- Brings two sockets within reach at the rear of a tracked machine, where two upright motors hide the hood's rear wall.
- Datum: that wall, the centreline and the ground.
- The motors' bodies leave 206 mm between them and reach 154 mm behind the wall.
- A canopy's edge hangs 594 mm above the ground.
- One 230 V socket: 52 mm square flange, 40 mm body, four M4 screws on a 42 mm square.
- One battery connector: 22 mm mount, 34 × 26 mm flange, held by a ring nut.
- Cables enter through an opening in the wall, 124 mm wide, from 388 to 460 mm up.
- Crews want an open pocket for wire connectors, at least 90 × 60 mm.
- Rain, slurry and careless plugs.
- 120 a year.

On the wall itself, the sockets would sit at the bottom of a slot 154 mm deep. The box carries them out 145 mm, almost level with the rear of the motors' bodies. At 148 mm wide, it leaves 29 mm to each motor.

It is a U of 2 mm DC01: a top, a rear face from 377 to 553 mm above the ground, and a floor. Two bends make it, and its front edges are welded to the hood. Separate flat plates close the sides and divide off the pocket.

The sockets take the lower half of the face, in line with the cable opening: a 41 mm hole for the 230 V socket and a 22.3 mm hole for the connector, 65 mm apart. Four holes for M4 clinch nuts save holding loose nuts inside. Above them a 100 × 69 mm opening gives access to the pocket. Its lower edge stands 2 mm above the pocket's floor plate, and unbroken it would hold back 41 ml of rain and slurry. A notch in that edge, 10 mm wide and 2 mm deep, lets them out, with its middle 13 mm left of the centreline. There they run down the 22 mm gap between the two sockets' flanges, not over the sockets. The plate is welded to the face from below, so that no bead dams the notch. The box is powder-coated with the hood.

The model, in CadQuery:

```python
"""Socket box. x runs forward and meets the hood's rear wall at 157; y runs to the left from the centreline, z up from the ground."""

import cadquery as cq

SHEET = 2
CLINCH = {4: (5.4, 7.9, 2), 6: (8.7, 11, 4)}  # hole, body, height
CLINCH_HOLE = {d: size[0] for d, size in CLINCH.items()}
HOOD_X = (157, 658, 743)
PANEL_HOLE = 22.3
BOX_X, BOX_HALF, BOX_Z, POCKET = 12, 74, (377, 553), (100, 474, 545)
DRAIN = (13, 10)  # middle and width of the notch in the pocket's sill, between the sockets' flanges
SOCKET, SOCKET_HOLES, CONNECTOR = (-24, 410), 42, (41, 411)


def block(x, z, r):
    """A block up to the hood, as wide as the box, with its rear edges rounded."""
    return (
        cq.Workplane("XY", origin=(x, 0, z[0]))
        .box(HOOD_X[0] - x, 2 * BOX_HALF, z[1] - z[0], centered=(False, True, False))
        .edges("|Y and <X")
        .fillet(r)
    )


(low, high), (width, sill, lintel) = BOX_Z, POCKET
face = cq.Workplane("YZ", origin=(BOX_X, 0, 0))

# Bent sheet with an inside radius of SHEET
part = block(BOX_X, BOX_Z, 2 * SHEET).cut(block(BOX_X + SHEET, (low + SHEET, high - SHEET), SHEET))

pocket = (
    face.center(0, (sill + lintel - 2) / 2)
    .rect(width, lintel - 2 - sill)
    .extrude(SHEET)
    .edges("|X")
    .fillet(2)
)
drain = face.center(DRAIN[0], sill).rect(DRAIN[1], 2 * SHEET).extrude(SHEET)  # its lower half cuts the sill down to the floor plate
part = part.cut(pocket).cut(drain)

socket = face.center(*SOCKET).circle(41 / 2).extrude(SHEET)
socket_screws = (
    face.center(*SOCKET)
    .rarray(SOCKET_HOLES, SOCKET_HOLES, 2, 2)
    .circle(CLINCH_HOLE[4] / 2)
    .extrude(SHEET)
)
connector = face.center(*CONNECTOR).circle(PANEL_HOLE / 2).extrude(SHEET)

result = part.cut(socket).cut(socket_screws).cut(connector)
```
